Behind a robot vacuum's brush roller, dirt can slip out under the rear edge of the suction mouth. A strip has to catch it. Millimetres: x across, y rearward, z up from the floor.

- Mouth: x -69 to 77, open back to y 12.5.
- Roller axis at y -4.5, z 19. Its bristles reach 19 from it and must not touch the strip.
- Mounting face: the guard's flat underside at z 7.5, from y 13 to 22.5.
- The guard has four collars there, 3.2 in diameter and 1.25 high, at x -65, -19, 27 and 73, y 17.5, for 2.2 screws with 4.2 heads.
- Two felt pads, 20 × 6, are glued to the same face at x -46 and 54, y 17.3, and must stay exposed.
- It passes over grit, cables and sills at 0.3 m/s, often wet, and must not scratch.
- 300,000 a year.

It has to give way to sills and spring back, so I mould it in TPE in one piece, 145.6 mm long to fill the mouth's width.

A flat flange, 1.4 mm thick, lies under the guard. From it a lip slopes forward and down to y 6.7, with its tip 1.4 mm above the floor. It therefore scoops dirt up toward the roller and doesn't drag on bare floor. Finer dust than that is left to the air stream. The lip thins slightly toward the tip, from about 1.35 to 1.15 mm. Its upper face stays 20 mm from the roller's axis, 1 mm clear of the bristles.

The four holes are 3.3 mm wide and fit over the collars. The flange is 0.15 mm thicker than the collars are high, so the screw heads nip it without crushing it. Two windows, 0.4 mm larger than the felt pads, leave them free.

The part in CadQuery (millimetres):

```python
"""Scraper."""

import cadquery as cq

GUARD_Z = 7.5
MOUTH_X = (-69, 77)
MOUTH_Y = (-22, 6.7)
SCRAPER_SCREWS = [(4 + 46 * k, 17.5) for k in (-1.5, -0.5, 0.5, 1.5)]
LINT_PADS, LINT_L, LINT_W = [(4 + s * 50, 17.3) for s in (1, -1)], 20, 6

y = MOUTH_Y[1]
scraper = (
    cq.Workplane("YZ", origin=(MOUTH_X[0] + 0.2, 0, 0))
    .polyline([
        (22, GUARD_Z),
        (13.2, GUARD_Z),
        (y, 2.4),
        (y, 1.4),
        (y + 0.6, 1.4),
        (13.6, GUARD_Z - 1.4),
        (22, GUARD_Z - 1.4),
    ])
    .close()
    .extrude(MOUTH_X[1] - MOUTH_X[0] - 0.4)
    .faces(">Z")
    .workplane(origin=(0, 0, GUARD_Z))
    .pushPoints(SCRAPER_SCREWS)
    .circle(3.3 / 2)
    .cutThruAll()
    .pushPoints(LINT_PADS)
    .rect(LINT_L + 0.4, LINT_W + 0.4)
    .cutThruAll()
)

result = scraper
```
